We need the frame that holds a display window and guides the on/off slider on top of a pool cleaner. It is handled with wet fingers and stands in sun and chlorinated water.

Datum: the floor of its recess is z = 0, x = 0 is the middle, and y runs backward. The recess is 44.4 × 104.4 mm at its floor, from y = −37.2 to 67.2.
- Window: 30 × 92 × 2.5 mm on the recess floor, y = −27 to 65. Keep it visible from y = −22 to 47.
- Slider: a plate 29.7 wide and 1.9 thick, 0.1 above the window, from y = 36 to 64. It moves 15 mm forward. Its finger ridge is 25.2 wide, 11 long, flush with the plate's front edge, and rises to z = 12.5.
- Two sprung noses at y = 57.5 stand 0.85 mm out of the slider's sides and must click at both ends of travel, at about 4 N.
- Four 2.2 mm thread-forming screws come from below at x = ±18.6, y = 2 and 54, and reach z = 4.5.

Quantity: 30,000 a year.

The frame has to hold the window down, keep the slider in and give it two clear positions. I mould it in ASA, which keeps its colour in sunlight.

Everything that guides is formed from below, so the mould needs no slides. A 2.55 mm deep seat takes the window with 0.05 mm of play, so it is held but not squeezed. Over the window's rear part a track rises to z = 4.75, which leaves the slider 0.35 mm of play in height. The opening is narrower than the track, so a lip of about 2 mm on each side holds the slider down. Notches at y = 57.5 and 42.5 take the sprung noses at the two ends of travel.

The top is arched, 5 to 7 mm over the recess floor, with its outer edge rounded by 1.5 mm for the fingers. The edges of the opening, which a finger on the slider can also touch, are still drawn square: round them by 0.3 mm before the mould is made. The screw holes are 5.1 mm deep, so they stay closed at the top. Pockets in line with them, 3 mm wide, avoid thick sections that would sink. The walls of the opening lean 2.5° for release. Two small nubs stand in its front corners.

The model, in CadQuery:

```python
"""Top frame. The floor of its recess, z = 0 in the brief, lies at z = SEAT_Z = 178.5 here; x and y are the brief's."""

import math
import cadquery as cq

DRAFT = 1
FINE_DRAFT = 0.6
PLAY = 0.3
TINY = (2.2, 1.75, 2.5, 5)
PILOT = 1
SEAT_Z, FRAME_W, FRAME_Y, FRAME_TOP = 178.5, 44, (-37, 67), (183.5, 185.5, 184.5)
WINDOW_W, WINDOW_Y, WINDOW_T, OPENING_W, OPENING_Y = 30, (-27, 65), 2.5, 26, (-22, 47)
NUB, NUB_X = (4, 5, 1), 9.5  # two nubs in the front corners of the opening
SLIDER_Y = (36, 64)
SLIDER_T = 1.9
SLIDER_TRAVEL = 15
RIDGE_Z = 191
DETENT_Y = 57.5
DETENT_H = 0.85
TRACK_PLAY = 0.35
FRAME_SCREWS = [(x, y) for y in (2, 54) for x in (18.6, -18.6)]
FRAME_POCKETS = [(-31, -1.5, 3.2), (5.5, 50.5, 4.4), (57, 62, 4)]  # from, to, depth
WINDOW_TOP = SEAT_Z + WINDOW_T
TRACK_FRONT, TRACK_TOP = SLIDER_Y[0] - SLIDER_TRAVEL - 0.1, WINDOW_TOP + SLIDER_T + TRACK_PLAY
SLIDER_SIDE = (WINDOW_W - PLAY) / 2


def oblong(width, length, radius, at=(0, 0), grow=0.0):
    return (
        cq.Sketch()
        .push([at])
        .rect(width + 2 * grow, length + 2 * grow)
        .reset()
        .vertices()
        .fillet(radius + grow)
        .reset()
    )


def drafted(sketch, wide, narrow, draft=DRAFT):
    """The sketch at height wide, extruded to height narrow and shrinking by the draft on its way."""
    return cq.Workplane("XY", origin=(0, 0, wide)).placeSketch(sketch).extrude(narrow - wide, taper=draft)


def both_sides(solid):
    return solid.mirror("YZ", union=True)


def frame_crown():
    """All that lies above the top frame's arched face."""
    y = (FRAME_Y[0] - 1, 30, FRAME_Y[1] + 1)
    return (
        cq.Workplane("YZ", origin=(-FRAME_W, 0, 0))
        .moveTo(y[0], FRAME_TOP[0])
        .threePointArc((y[1], FRAME_TOP[1]), (y[2], FRAME_TOP[2]))
        .lineTo(y[2], RIDGE_Z + 5)
        .lineTo(y[0], RIDGE_Z + 5)
        .close()
        .extrude(2 * FRAME_W)
    )


def detent(y, grow=0.0):
    """The round nose of a spring arm of the slider, with flanks of 45 degrees; or, grown, its notch in the track."""
    radius = 0.7
    half = DETENT_H + radius * (math.sqrt(2) - 1) + grow
    root = SLIDER_SIDE - 0.5
    points = [(root, y - half - 0.5), (SLIDER_SIDE + half, y), (root, y + half + 0.5)]
    return cq.Sketch().polygon(points + points[:1]).vertices(">X").fillet(radius).reset()


seat = oblong(WINDOW_W, WINDOW_Y[1] - WINDOW_Y[0], 2, (0, sum(WINDOW_Y) / 2), 0.15)
track = oblong(WINDOW_W, WINDOW_Y[1] - TRACK_FRONT, 1, (0, (WINDOW_Y[1] + TRACK_FRONT) / 2), 0.1)
opening = oblong(OPENING_W, OPENING_Y[1] - OPENING_Y[0], 2, (0, sum(OPENING_Y) / 2), 0.5)
frame_plan = oblong(FRAME_W, FRAME_Y[1] - FRAME_Y[0], 8, (0, sum(FRAME_Y) / 2))
nub = oblong(*NUB, (NUB_X, OPENING_Y[0]))

frame = drafted(frame_plan, SEAT_Z, SEAT_Z + 9, 3).cut(frame_crown())
frame = frame.faces(">Z").edges().fillet(1.5)
frame = frame.cut(drafted(seat, SEAT_Z, WINDOW_TOP + 0.05)).cut(drafted(track, SEAT_Z, TRACK_TOP))
for travel in (0, SLIDER_TRAVEL):
    frame = frame.cut(both_sides(drafted(detent(DETENT_Y - travel, 0.15), SEAT_Z, TRACK_TOP, FINE_DRAFT)))
frame = frame.cut(drafted(opening, RIDGE_Z, SEAT_Z, 2.5))
frame = frame.union(both_sides(drafted(nub, WINDOW_TOP + 0.05, FRAME_TOP[0] + 0.5, 5)))
frame = frame.cut(
    cq.Workplane("XY", origin=(0, 0, SEAT_Z)).pushPoints(FRAME_SCREWS).circle(TINY[PILOT] / 2).extrude(5.1)
)
frame = frame.cut(drafted(oblong(WINDOW_W, 4.4, 1.4, (0, FRAME_Y[0] + 5)), SEAT_Z, SEAT_Z + 3))  # cored out from below
for start, end, depth in FRAME_POCKETS:
    pocket = oblong(3, end - start, 1.4, (FRAME_SCREWS[0][0], (start + end) / 2))
    frame = frame.cut(both_sides(drafted(pocket, SEAT_Z, SEAT_Z + depth)))

result = frame
```
